A bath bench needs a hand support at its tub end, which the user can lift off.

It stands in two parallel sockets, front and rear, 354.5 mm apart between centres. Take the middle of a socket as datum, with z up its axis; the axes lean 2° toward the seat. Each socket has a 25.4 mm bore from z = −37 to 37. An 8 mm spring button locks through its front or rear outer side at z = 0.

Measured plumb and level from the datum, the seat surface is 140 mm up and its edge 21 mm inboard. The hand bar should be 130 to 180 mm above the seat and leave at least 40 mm beside the seat edge for the hips. The feet reach only 7 mm outboard of the socket middle.

Load: 670 N straight down on the bar while someone is seated. Wet hands, soap, daily use. 30,000 a year.

An inverted U of 25 x 1.5 mm aluminium tube fits the sockets with 0.4 mm of play. Its ends run parallel to 68 mm above the socket middle, so it lifts straight out. From there the sides lean 14° outward, which leaves about 49 mm beside the seat edge, and 7° toward each other. The top is about 154 mm above the seat.

The bar is 304 mm between corners. Even if it only rested on its ends, 670 × 304 / 4 = 51 Nm gives 83 MPa, so 6063-T6 is enough. If one button took the whole load, its hole would see 670 / (8 × 1.5) = 56 MPa.

All four bends share a 58 mm radius, so one bending tool makes them. They stretch the outside of the tube by 12.5 / 58 = 22%, and 6063-T6 breaks at about 12%, so the tube is bent in T4 and then aged to T6. The two 8.3 mm button holes are drilled afterwards, and the tube is anodised.

The lean has a price: the bar stands 34 mm outside the feet, so a hard push can tip an empty bench.

The part in OpenSCAD (millimetres):

```openscad
/*
Arm.

The origin is the middle of the bench's frame, at the height of the rails' axes; x runs along the bench,
y to the rear and z plumb up. The socket middles, from which the brief measures, lie at x = -348.7,
y = +-177.2, z = -104.5, and their axes lean 2 degrees from z.
*/

$fn = 96;
TUBE_SIDES = 64;  // facets around the tube
BEND_STEP = 5;    // degrees per facet along a bend

SIDES = [-1, 1];  // front and rear
SOCKET_D = 30;
TUBE_D = 25;
TUBE_WALL = 1.5;
RAIL_Y = 168;
CORNER_X = 315;
SPLAY_X = 2;
SPLAY_Y = 5;
SLEEVE_BOLT = 81;
SLEEVE_RIVET = 131;
SOCKET_LENGTH = 74;
SOCKET_MID = (SLEEVE_BOLT + SLEEVE_RIVET) / 2;
ARM_END = SOCKET_LENGTH / 2 - 4;  // below the middle of its socket
ARM_KNEE = 76;
ARM_RISE = 204;
ARM_LEAN = 14;
ARM_TAPER = 7;
ARM_BEND = 58;
BOLT_HOLE_D = 8.3;

function unit(v) = v / norm(v);

// Turns v about a unit axis through the origin
function turn(v, axis, a) =
    v * cos(a) + cross(axis, v) * sin(a) + axis * (axis * v) * (1 - cos(a));

// A point in the frame of an arm socket, beside its leg; both stand parallel, so that the arm plugs in.
function socket(sy, p = [0, 0, 0]) =
    let (middle = [-CORNER_X, sy * RAIL_Y, 0]
                + turn(turn([0, 0, -SOCKET_MID], [0, 1, 0], SPLAY_X), [1, 0, 0], sy * SPLAY_Y))
    middle + turn(p - [SOCKET_D, 0, 0], [0, 1, 0], SPLAY_X);

// The corners of one side of the arm, from its end to the top.
function half(sy) =
    let (top = [-ARM_RISE * tan(ARM_LEAN), -sy * ARM_RISE * tan(ARM_TAPER), ARM_KNEE + ARM_RISE])
    [for (p = [[0, 0, -ARM_END], [0, 0, ARM_KNEE], top]) socket(sy, p)];

rear = half(1);
corners = concat(half(-1), [rear[2], rear[1], rear[0]]);
last = len(corners) - 1;
dirs = [for (i = [0 : last - 1]) unit(corners[i + 1] - corners[i])];

function bend_angle(i) = acos(dirs[i - 1] * dirs[i]);
function bend_axis(i) = unit(cross(dirs[i - 1], dirs[i]));

// A direction square to leg i, carried along the bends without twist
function side(i) = i == 0 ? [0, 1, 0] : turn(side(i - 1), bend_axis(i), bend_angle(i));

// Stations along a bend, each with its middle, side and direction
function bend(i) =
    let (
        angle = bend_angle(i),
        axis = bend_axis(i),
        inward = cross(axis, dirs[i - 1]),
        centre = corners[i] - ARM_BEND * tan(angle / 2) * dirs[i - 1] + ARM_BEND * inward,
        start = side(i - 1),
        steps = ceil(angle / BEND_STEP)
    )
    [for (k = [0 : steps])
        let (a = angle * k / steps)
        [centre - ARM_BEND * turn(inward, axis, a), turn(start, axis, a), turn(dirs[i - 1], axis, a)]];

path = concat(
    [[corners[0], side(0), dirs[0]]],
    [for (i = [1 : last - 1]) each bend(i)],
    [[corners[last], side(last - 1), dirs[last - 1]]]
);

function ring(station, r) =
    let (u = station[1], w = cross(station[2], u))
    [for (j = [0 : TUBE_SIDES - 1])
        let (t = 360 * j / TUBE_SIDES)
        station[0] + r * (cos(t) * u + sin(t) * w)];

// The skin runs along the outside of the tube and back through its bore.
module tube() {
    n = len(path);
    rings = concat(
        [for (k = [0 : n - 1]) ring(path[k], TUBE_D / 2)],
        [for (k = [n - 1 : -1 : 0]) ring(path[k], TUBE_D / 2 - TUBE_WALL)]
    );
    polyhedron(
        points = [for (r = rings) each r],
        faces = [
            for (k = [0 : 2 * n - 1], j = [0 : TUBE_SIDES - 1])
                let (
                    a = k * TUBE_SIDES,
                    b = (k + 1) % (2 * n) * TUBE_SIDES,
                    next = (j + 1) % TUBE_SIDES
                )
                [a + j, b + j, b + next, a + next]
        ],
        convexity = 8
    );
}

// Its ends are parallel; above the knees it leans outward and narrows.
module arm() {
    difference() {
        tube();
        // A hole in the outer wall at each socket
        for (sy = SIDES)
            translate(socket(sy) + [0, sy * (TUBE_D / 2 + 1), 0])
                rotate([sy * 90, 0, 0])
                    cylinder(d = BOLT_HOLE_D, h = TUBE_D / 4 + 1);
    }
}

arm();
```
